The thumb of a prosthetic hand swings by 95 degrees, from 20 degrees outward of the index finger to under the palm. This part hinges on the hand and carries the complete thumb module round the palm's edge.

Datum: the hinge axis is x, forward; y points away from the palm.
- Hinge: a fixed barrel, 7.6 mm thick, from x = 5.6 to 32.3. On each end stands a bush, 2.66 mm thick and 4.2 mm long with a 0.3 mm flange.
- Drive link: 3.7 mm thick, x = -0.6 to 3.1, on an M2 screw at y = 7.2, z = -8.9. Up to 27 N.
- Thumb module: 13.8 mm wide. Its frame lies at (40.5, 13.5, -33), turned -72 degrees about x, then -27 about y, then -3 about z. In that frame its rear face is at x = -13, with M2 pilots at y = ±3.8, z = 15.5.
- The thumb's tip, at x = 127, presses with up to 7 N.
- Palm: fixed. With the thumb beside the index finger, as all places are given here, the edge of the palm's underside runs from (13, -12.3, -23.2) to (36.7, -8.9, -10.7). From there the thumb turns about x to -75 degrees, under the palm, and to 20 degrees, outward.
- Ten a year.

Three interfaces at odd angles have to be tied together stiffly, with a palm in the way. A printed PLA piece can follow that shape without tooling. It is printed with its back (+z) down and the fork upward, on supports: the lugs' round eyes reach 1.4 and 1 mm below the plate, and the strut rises at only 39 degrees from the bed.

A 5 mm plate runs beside the barrel. Its two lugs, 3.7 mm thick, are drilled to 2.7 mm and turn on the bushes with 0.04 mm of play; 0.1 mm is left on either side of each lug.

The fork for the drive link has a 4.3 mm gap, 0.3 mm wider than the link on each side. Its M2 screw threads into both arms.

A bent strut, 13 mm wide, goes round the palm's edge to a 6.5 mm pad for the module. The tip's 7 N, some 103 mm ahead, twists it with 0.72 N m. Where it leaves the plate it is about 7.2 mm thick, and the stress is about 5 MPa. The pad's root is weaker, 10 by 6.5 mm: the 7 N, some 115 mm ahead of it, bend it with up to 0.8 N m, which makes about 11 MPa, and up to 17 MPa through the nearer screw hole, where about 46 of the root's 70 mm³ are left. PLA bears about 50 MPa, and roughly half of that across its layers, which is mostly how the pad is pulled. The pad's screw holes are sunk from behind for the heads.

The part in CadQuery (millimetres):

```python
"""Thumb base."""

import math
import cadquery as cq


def frame(origin, roll=0, pitch=0, yaw=0):
    return cq.Location(origin, (roll, pitch, yaw))


CLEAR = 2.2
PILOT = 1.7  # an M2 screw forms its own thread in this; in both lugs of a fork, so that it cannot pinch the link
HEAD_D = 3.5
BUSH_EYE = 2.7
END_PLAY = 0.1
FLANGE_T = 0.3
LONG_BUSH = 4.2
CRADLE_W = 13.8
CRADLE_REAR = -13
CRADLE_FRONT = 23
SEAT = 19
RAIL_T, RAIL_SCREW_Y, RAIL_SCREW_Z = 4, 3.8, 15.5
SIDE_PLAY = 0.3
LUG = 2.9
BARREL_R, BARREL = 3.8, (5.6, 32.3)
REAR_LUG = (BARREL[0] - LONG_BUSH + END_PLAY, BARREL[0] - FLANGE_T - END_PLAY)
FRONT_LUG = (BARREL[1] + FLANGE_T + END_PLAY, BARREL[1] + LONG_BUSH - END_PLAY)
ARM_PIN = (7.2, -8.9)
CRANK_LANE = (-4.9, -1)
SWING_LINK_LANE = (CRANK_LANE[1] + FLANGE_T + END_PLAY, CRANK_LANE[1] + LONG_BUSH - END_PLAY)
FORK_REAR, FORK_FRONT = (-3.6, SWING_LINK_LANE[0] - SIDE_PLAY), (SWING_LINK_LANE[1] + SIDE_PLAY, 6.4)
THUMB_MODULE = frame((40.5, 13.5, -33), -72, -27, -3)  # swung in, the thumb's pad faces that of the index finger
BASE_PLATE, BASE_PLATE_EDGE = (-2.6, 2.4), [(FRONT_LUG[1], 7.5, 0), (31, 10, 1.5), (22.6, 12.6, 1.5), (REAR_LUG[0], 8.4, 0)]
FORK_ROOT = [(4.2, -1, 0), (9.6, -1, 0)]
STRUT, STRUT_LANE = [(6, -2.5, 0), (16, -10.8, 0), (22, -29, 0), (31.5, -32, 0), (27, -14, 3), (11.5, 2.3, 0), (6, 2.3, 0)], (17, 30)  # bent round the palm's edge
MODULE_PAD, MODULE_PAD_T = (10, 20), 6.5


def outline(plane, spots):
    """The closed string drawn anticlockwise round circles (u, v, r) on a workplane; r = 0 is a corner."""
    spots = [(complex(u, v), r) for u, v, r in spots]
    normals = []
    for (a, ra), (b, rb) in zip(spots, spots[1:] + spots[:1]):
        k = (ra - rb) / abs(b - a)
        normals.append((b - a) / abs(b - a) * complex(k, -math.sqrt(1 - k * k)))

    def point(c):
        return c.real, c.imag

    c, r = spots[0]
    wire = plane.moveTo(*point(c + r * normals[-1]))
    for k, (c, r) in enumerate(spots):
        (after, ra), come, go = spots[(k + 1) % len(spots)], normals[k - 1], normals[k]
        if r:
            turn = go / come
            sweep = math.atan2(turn.imag, turn.real) % math.tau
            middle = come * complex(math.cos(sweep / 2), math.sin(sweep / 2))
            wire = wire.threePointArc(point(c + r * middle), point(c + r * go))
        wire = wire.lineTo(*point(after + ra * go))
    return wire.close()


def cross_layer(spots, lane):
    """An outline in (y, z), between two values of x."""
    return outline(cq.Workplane("YZ", origin=(lane[0], 0, 0)), spots).extrude(lane[1] - lane[0])


def long_hole(pin, d, start, end):
    """A hole along x on a pin (y, z)."""
    return cq.Workplane("YZ", origin=(start, *pin)).circle(d / 2).extrude(end - start)


def moved(at, body):
    return cq.Workplane(obj=body.val().moved(at))


PAD_SCREWS = [(y, RAIL_SCREW_Z) for y in (-RAIL_SCREW_Y, RAIL_SCREW_Y)]
THUMB_BASE_HOLES = [
    long_hole((0, 0), BUSH_EYE, *REAR_LUG),
    long_hole((0, 0), BUSH_EYE, *FRONT_LUG),
    long_hole(ARM_PIN, PILOT, FORK_REAR[0], FORK_FRONT[1]),
    *[moved(THUMB_MODULE, long_hole(p, CLEAR, CRADLE_REAR - RAIL_T, CRADLE_REAR)) for p in PAD_SCREWS],
]

inner, (low, top), (pad_low, pad_top), half = BARREL_R + 0.4, BASE_PLATE, MODULE_PAD, CRADLE_W / 2

module_pad = cross_layer(
    [(-half - 4, pad_low, 0), (half - 3, pad_low + 3, 3), (half - 3, pad_top - 3, 3), (-half - 4, pad_top, 0)],
    (CRADLE_REAR - MODULE_PAD_T, CRADLE_REAR),
)
cradle = (
    cq.Workplane("XY")
    .box(CRADLE_FRONT - CRADLE_REAR, CRADLE_W, 2 * SEAT, centered=(False, True, False))
    .translate((CRADLE_REAR, 0, 0))
)
base_plate = outline(
    cq.Workplane("XY", origin=(0, 0, low)),
    [(REAR_LUG[0], inner, 0), (FRONT_LUG[1], inner, 0), *BASE_PLATE_EDGE],
).extrude(top - low)

part = (
    cross_layer(STRUT, STRUT_LANE)
    .union(moved(THUMB_MODULE, module_pad))
    .cut(moved(THUMB_MODULE, cradle))  # the cradle lies in this corner
    .union(base_plate)
    .union(cross_layer([(0, 0, BARREL_R), (BASE_PLATE_EDGE[-1][1], low, 0), (BASE_PLATE_EDGE[-1][1], top, 0)], REAR_LUG))
    .union(cross_layer([(0, 0, 3.4), (BASE_PLATE_EDGE[0][1], low, 0), (BASE_PLATE_EDGE[0][1], top, 0)], FRONT_LUG))
    .union(cross_layer([*FORK_ROOT[::-1], (FORK_ROOT[0][0], -4.6, 0), (FORK_ROOT[1][0], -5.4, 0)], (FORK_REAR[0], FORK_FRONT[1])))
)
for lane in (FORK_REAR, FORK_FRONT):
    part = part.union(cross_layer([(*ARM_PIN, LUG), *FORK_ROOT[::-1]], lane))

for p in PAD_SCREWS:
    part = part.cut(moved(THUMB_MODULE, long_hole(p, HEAD_D + 0.4, CRADLE_REAR - RAIL_T, CRADLE_REAR - 4 * RAIL_T)))
for hole in THUMB_BASE_HOLES:
    part = part.cut(hole)

result = part
```
